A flooded pool robot must empty itself when it is lifted out, yet draw no water through its drains while its pump runs. Each drain needs a one-way closure on the outside of the hull.
- Port: 20 mm wide and 10 mm high, in an upright wall 3.8 mm thick. Datum: the port's centre.
- The wall is flat round it over 28 mm of width, from 8 mm below the centre to 16 mm above.
- Two holes of 3.5 mm go through the wall at 8 mm to each side, 11 mm up.
- Suction of about 2 kPa shuts it. A few centimetres of water inside must open it.
- No tools or loose fasteners at assembly.
- Chlorinated water, 5 to 35 °C; 80,000 a year.

A sheet of rubber that hangs over the port is valve and hinge in one. I press it in EPDM, 1 mm thick, which bends under a small head of water and lies flat again under suction.

The flap covers the whole flat, 28 × 24 mm, so it laps the port by 4 mm at the sides and 3 mm below. It bends in the strip between the port's top edge and the studs.

Two studs are moulded on, 3.6 mm in diameter for the 3.5 mm holes. Each ends in a barb of 4.8 mm with a long taper, which is pushed through and springs out behind the wall. The length under the barb is 3.8 mm, the wall's own thickness, so the flap's root is held flat. The barbs are soft enough to be stripped out of a plain two-plate mould.

CAD program (build123d, mm):

```python
"""Drain flap.

The origin is the port's centre, on the outer face of the wall; y is up and z points out of the hull.
"""

import math
from functools import cache
from build123d import *

DRAFT = 0.6  # degrees that the hull's side wall leans; the flat round the port is upright
SLOPE = math.tan(math.radians(DRAFT))
WALL = 3
FLOOR_Z = 14
CHASSIS_HALF = 134.5
DRAIN_AT = (68, 25)
DRAIN_SEAT = 135.5
DRAIN_FLAP = (28, 24, 1)
DRAIN_STUD = 3.6
DRAIN_STUDS = [(-8, 11), (8, 11)]


def turned(points, arc=360):
    """An outline (radius, z) revolved about z."""
    return Solid.revolve(Face(Wire.make_polygon([(r, 0, z) for r, z in points])), arc, Axis.Z)


def frame(x0, x1, y0, y1, corner, z, grow=0):
    """A level rectangle with round corners."""
    with BuildSketch(Plane.XY.offset(z)) as outline:
        with Locations(((x0 + x1) / 2, (y0 + y1) / 2)):
            if corner:
                RectangleRounded(x1 - x0 + 2 * grow, y1 - y0 + 2 * grow, max(corner + grow, 0.3))
            else:
                Rectangle(x1 - x0 + 2 * grow, y1 - y0 + 2 * grow)
    return outline.sketch.wire()


def chassis_side(z):
    """Distance from the robot's middle plane to the outside of the hull's side wall, at a height z in the robot."""
    return CHASSIS_HALF + SLOPE * (z - FLOOR_Z)


@cache
def make_drain_flap():
    (w, h, thick), r = DRAIN_FLAP, DRAIN_STUD / 2
    through = chassis_side(DRAIN_AT[1] + DRAIN_STUDS[0][1]) - WALL - DRAIN_SEAT - 0.05
    with BuildPart() as flap:
        with BuildSketch():
            add(Face(frame(-w / 2, w / 2, -8, h - 8, 4, 0)))
        extrude(amount=thick)
        with Locations(*DRAIN_STUDS):  # barbed studs, pushed through the wall
            add(turned([(0, 0), (r, 0), (r, through), (r + 0.6, through), (r + 0.6, through - 0.5), (r - 0.6, through - 3), (0, through - 3)]))
    return flap.part


result = make_drain_flap()
```
